This base lines up the optics of a servo motor's encoder at up to about 90 °C, and 20,000 are needed a year. From its seat on the housing and the shaft axis, three M2.5 screws pass at radius 21.5 mm (45°, 165°, 285°), with 4.5 mm reamed seats 1.1 mm deep at the first two; a circuit board lies at 10.2 mm, 1.2 mm thick, with 1.5 mm holes at radius 21 mm (130°, 230°). At 180° and radius 16.2 mm, an LED can (4.7 mm, rim 5.4 mm, 4.5 mm long) shines through a 4.4 mm square, 0.5 mm thick grating, 0.4 mm in front of a 36 mm code disc whose face turns at 7.9 mm; below, a bearing plate 25.2 mm across, with ears out to radius 18 mm, rises to 3.1 mm.

One moulding holds LED, grating and board, so their places come from one tool. PPS-GF40 stays stiff at 90 °C.

A ring of 37.6 mm bore clears the disc by 0.8 mm and ties together three posts, the LED's tower and two board pins. The post nearest the LED has a round foot, 0.04 mm over its seat and pressed in, so the light stays put. The second foot is a diamond with two 1.2 mm lands: it sets the angle but lets the distance between the seats vary. The third post is plain.

The tower ends at 7 mm under the grating, which leaves the 0.4 mm gap. A pocket 0.3 mm deep sets the grating's place and angle. On the shaft's side the tower is cut back to 3.5 mm, 0.4 mm above the bearing plate. Walls lean 0.75° for the mould.

CAD program (CadQuery, mm):

```python
"""Encoder base."""

import math
import cadquery as cq

FLANGE_L = 9.5
FRAME_L = 25.5
BRACKET_L = 8
HOUSING_L = 28.4
FRAME_Z = FLANGE_L
BRACKET_Z = FRAME_Z + FRAME_L
HOUSING_Z = BRACKET_Z + BRACKET_L
GASKET_Z = HOUSING_Z + HOUSING_L
M25_CLEAR = 2.7
CORE_DRAFT = 3
LEAD_IN = 0.3
POST_R, POST_ANGLE, POST_D, POST_H = 21.5, 45, 5.4, 10.2
FOOT_SEAT_D = 4.5
FOOT_H = 1
FOOT_FIT = 0.04
DIAMOND_LAND, DIAMOND_PLAY, DIAMOND_ANGLE = 1.2, 0.08, POST_ANGLE + 60  # its second foot is a diamond pin: two lands across the line between the feet, whose distance may stray by 0.13
BOARD_PIN_R, BOARD_PIN_ANGLES, BOARD_PIN_D, BOARD_PIN_H, BOARD_PIN_PLAY, BOARD_PIN_POST_D = 21, (130, 230), 1.5, 1.8, 0.04, 3.6  # two pins locate the board and its array
SHROUD_ID, SHROUD_OD, SHROUD_H = 37.6, 40, 9.4
CODE_Z = 79.3
GRATING_W, GRATING_T, GRATING_SUNK, GRATING_PLAY = 4.4, 0.5, 0.3, 0.04
OPTICAL_GAP = 0.4  # between the chrome faces of grating and disc; it has room for the rear bearing's width tolerance and end play
TRACK_R, LED_ANGLE, TOWER_D, TOWER_RELIEF, LIGHT_HOLE_D, LIGHT_HOLE_L = 16.2, 180, 7.6, 3.5, 3.8, 0.8
TOWER_H = CODE_Z - OPTICAL_GAP - GRATING_T - GASKET_Z
LED_D = 4.7
LED_RIM_D = 5.4
LED_RIM_T = 0.3
LED_L = 4.5
LED_PLAY = 0.05
LED_Z = TOWER_H - LIGHT_HOLE_L - LED_L
BOARD_T = 1.2


def tan(degrees):
    return math.tan(math.radians(degrees))


def polar(radius, angle):
    return radius * math.cos(math.radians(angle)), radius * math.sin(math.radians(angle))


def circle_of(radius, count, first):
    return [polar(radius, first + 360 * k / count) for k in range(count)]


BOARD_PINS = [polar(BOARD_PIN_R, angle) for angle in BOARD_PIN_ANGLES]
POST_HOLES = circle_of(POST_R, 3, POST_ANGLE)
DIAMOND_FOOT, ROUND_FOOT, PLAIN_POST = POST_HOLES
LED_AT = polar(TRACK_R, LED_ANGLE)


def half_section(points):
    """Half a section, as (radius, z), to revolve about z."""
    return cq.Workplane("XZ").polyline(points).close()


def cones(points, z, bottom_r, top_r, height):
    """Upright cones that stand at the points, from z up."""
    cone = cq.Solid.makeCone(bottom_r, top_r, height)
    return cq.Workplane("XY", origin=(0, 0, z)).pushPoints(points).eachpoint(lambda loc: cone.moved(loc), True)


BASE_DRAFT = 0.75


def tower_core():
    """The room in the tower: the LED goes in from the front, up to the light hole; below it the tower is cut back to clear the bearing's retainer."""
    rim, bore, ledge, lean = LED_RIM_D / 2 + 0.15, (LED_D + LED_PLAY) / 2, LED_Z + LED_L, tan(BASE_DRAFT)
    step = LED_Z + 2 * LED_RIM_T
    room = half_section([(0, 0), (rim + step * lean, 0), (rim, step), (bore + (ledge - step) * lean, step), (bore, ledge), (LIGHT_HOLE_D / 2, ledge), (LIGHT_HOLE_D / 2, TOWER_H), (0, TOWER_H)]).revolve(360, (0, 0, 0), (0, 1, 0))
    relief = (
        cq.Workplane("XY")
        .pushPoints([polar(TOWER_D / 2, LED_ANGLE + 180)])
        .rect(TOWER_D, TOWER_D + 2)
        .extrude(TOWER_RELIEF, taper=CORE_DRAFT)
    )
    return room.union(relief)


def base_foot(d, land=None):
    """From z = 0 down, with its lead-in; a diamond foot keeps two lands, on x."""
    foot = half_section([(0, 0), (d / 2, 0), (d / 2, LEAD_IN - FOOT_H), ((d - LEAD_IN) / 2, -FOOT_H), (0, -FOOT_H)]).revolve(360, (0, 0, 0), (0, 1, 0))
    if land:
        foot = foot.intersect(cq.Workplane("XY", origin=(0, 0, -FOOT_H)).box(POST_D, land, FOOT_H, centered=(True, True, False)))
    return foot


lean, pin = tan(BASE_DRAFT), (BOARD_PIN_D - BOARD_PIN_PLAY) / 2

shroud = half_section([(SHROUD_ID / 2, 0), (SHROUD_OD / 2, 0), (SHROUD_OD / 2 - SHROUD_H * lean, SHROUD_H), (SHROUD_ID / 2 + SHROUD_H * lean, SHROUD_H)]).revolve(360, (0, 0, 0), (0, 1, 0))
tower = (
    cq.Workplane("XY")
    .pushPoints([polar(TRACK_R + 0.5, LED_ANGLE)])
    .slot2D(1 + TOWER_D, TOWER_D)
    .extrude(TOWER_H + GRATING_SUNK, taper=BASE_DRAFT)
)
# the pocket sets the grating's place and angle
pocket = cq.Workplane("XY", origin=(*LED_AT, TOWER_H)).box(
    GRATING_W + GRATING_PLAY, GRATING_W + GRATING_PLAY, GRATING_SUNK, centered=(True, True, False)
)

base = (
    shroud
    .union(cones(POST_HOLES, 0, POST_D / 2, POST_D / 2 - POST_H * lean, POST_H))
    .union(base_foot(FOOT_SEAT_D + FOOT_FIT).translate((*ROUND_FOOT, 0)))
    .union(
        base_foot(FOOT_SEAT_D - DIAMOND_PLAY, DIAMOND_LAND)
        .rotate((0, 0, 0), (0, 0, 1), DIAMOND_ANGLE)
        .translate((*DIAMOND_FOOT, 0))
    )
    .union(cones(BOARD_PINS, 0, BOARD_PIN_POST_D / 2, BOARD_PIN_POST_D / 2 - POST_H * lean, POST_H))
    .union(cq.Workplane("XY").pushPoints(BOARD_PINS).circle(pin).extrude(POST_H + BOARD_T))
    .union(cones(BOARD_PINS, POST_H + BOARD_T, pin, pin - LEAD_IN, BOARD_PIN_H - BOARD_T))
    .union(tower)
    .cut(tower_core().translate((*LED_AT, 0)))
    .cut(pocket)
    .cut(cones(POST_HOLES, -FOOT_H, M25_CLEAR / 2 + 0.11, M25_CLEAR / 2, POST_H + FOOT_H))
)

result = base
```
